A tool plate must sit centred on a robot flange each time it is mounted, and this small piece does the centring. The flange has a 25 H7 recess, at least 4 mm deep. The plate is 10 mm thick aluminium with a 20 H7 through hole on the same axis, and its top face touches the flange.

The piece stays in the plate for good, without screws, and must not sink when the plate is pushed home. Nothing may stand out below the plate. The plate's own screws carry the load, so this piece sees only mounting knocks and wear from repeated fitting. Dry factory air. We build 60 a year.

Two concentric diameters on one small piece call for turning in a single clamping. Free-cutting steel 11SMnPb30 cuts cleanly and resists knocks better than the aluminium around it. Blackening adds almost nothing to the fits.

The spigot is 25 h7 and 3.5 mm high, so it leaves at least 0.5 mm below the recess's floor and the plate's face seats first. The shank is 20.04 js7, which gives 0.01 to 0.05 mm of interference in the 20 H7 hole. It is 9 mm long and ends 1 mm inside the plate. A shoulder about 2.5 mm wide stops it from being pushed through.

A 17 mm bore lightens it and leaves a 1.5 mm wall in the press fit. The outer ends have 0.5 mm chamfers to start both fits.

CAD program (OpenSCAD, mm):

```openscad
// Centring ring. The spigot of ISO 9409-1-40-4-M6, pressed into the robot plate down to its shoulder at z = 0.

$fn = 96;

EDGE = 0.5;
FLANGE_BORE = 20;
SPIGOT_D = 25;  // h7, for the flange's 25 H7 recess
SPIGOT_H = 3.5;
RING_LENGTH = 9;
RING_PRESS = 0.04;
RING_BORE = 17;
RING_MOUTH = 19;

module ring() {
    spigot_r = SPIGOT_D / 2;
    press_r = (FLANGE_BORE + RING_PRESS) / 2;
    bore_r = RING_BORE / 2;
    mouth_r = RING_MOUTH / 2;

    rotate_extrude()
        polygon([
            [bore_r, -RING_LENGTH],
            [press_r - EDGE, -RING_LENGTH],
            [press_r, -RING_LENGTH + EDGE],
            [press_r, 0],
            [spigot_r, 0],
            [spigot_r, SPIGOT_H - EDGE],
            [spigot_r - EDGE, SPIGOT_H],
            [mouth_r, SPIGOT_H],
            [bore_r, SPIGOT_H - (mouth_r - bore_r)]  // 90 degree countersink
        ]);
}

ring();
```
